A camera hung on soft mounts under a drone is held sideways by an upright 20 mm tube that passes through a gel bush, 28 mm across and 10 mm high. The part wanted here holds that bush to the camera's front plate, an upright sheet 2 mm thick whose face lies 17 mm from the tube's axis, with two M3 clearance holes 13 mm to each side of it, level with the bush's middle. The tube may move 2.5 mm any way before stops elsewhere meet, and the bush then pushes with 125 N. Nothing may touch the tube but the gel. Sixty a year, inside a cover.

The bush must sit firmly while the tube moves freely, so the part is a stiff ring with one flat side. It is milled from 6061-T6 flat bar in two set-ups; at 60 a year no tool is worth making.

- The ring has 3 mm of wall round a 28.06 mm seat, 10 mm deep, in which the bush is bonded.
- A floor 1.5 mm thick gives the bush a ledge to rest on. Its hole is 26 mm, so the tube has 3 mm all round, more than the 2.5 mm it can move.
- Toward the plate the ring becomes a square block, 34 mm wide. Its two corners lie outside the seat's curve and have the depth for M3 threads of 5 mm. The screws come through the plate from behind.
- The threads are level with the middle of the bush, so its 125 N do not tilt the eye up or down on the plate.

The model, in CadQuery:

```python
"""Stay eye. About the axis of the stay, which is the tube; z = 0 is the bush's underside, 5 below its middle, and the front plate lies toward +y.
It is screwed to the front plate, and the gel bush is bonded in it"""

import cadquery as cq

DRUM_X = 15
STAY_AT = (DRUM_X, -24)
STAY_D = 20
STAY_BUSH_H = -276
STAY_BUSH = (28, 10)
SWAY = 2.5
EYE_WALL, EYE_SCREWS = 3, [(STAY_AT[0] + x, STAY_BUSH_H) for x in (-13, 13)]
OPTICS_Y = 17
FRAME_W = 44
FRONT_T = 2
FRONT_Y = OPTICS_Y - FRAME_W / 2
PITCH = {2: 0.4, 2.5: 0.45, 3: 0.5, 4: 0.7, 5: 0.8}


def tapped(body, d, plane, points, depth):
    """A blind thread, drilled three pitches deeper."""
    holes = plane.pushPoints(points)
    thread = holes.circle(d / 2).extrude(depth)
    drill = holes.circle((d - PITCH[d]) / 2).extrude(depth + 3 * PITCH[d])
    return body.cut(thread).cut(drill)


EYE_FLOOR, EYE_SEAT, EYE_BACK, EYE_THREAD = 1.5, STAY_BUSH[0] + 0.06, FRONT_Y - FRONT_T - STAY_AT[1], 5

r, length = STAY_BUSH[0] / 2 + EYE_WALL, STAY_BUSH[1]
part = (
    cq.Workplane("XY", origin=(0, 0, -EYE_FLOOR))
    .moveTo(-r, 0)
    .threePointArc((0, -r), (r, 0))
    .lineTo(r, EYE_BACK)
    .lineTo(-r, EYE_BACK)
    .close()
    .extrude(length + EYE_FLOOR)
)
part = part.cut(cq.Workplane("XY").circle(EYE_SEAT / 2).extrude(length))
part = part.faces(">Z").edges("%CIRCLE").edges(cq.selectors.RadiusNthSelector(0)).chamfer(0.5)
part = part.cut(cq.Workplane("XY").circle((STAY_D + 2 * SWAY + 1) / 2).extrude(-EYE_FLOOR))

back = cq.Workplane("XZ", origin=(0, EYE_BACK, length / 2))
part = tapped(part, 3, back, [(x - STAY_AT[0], 0) for x, _ in EYE_SCREWS], EYE_THREAD)

result = part
```
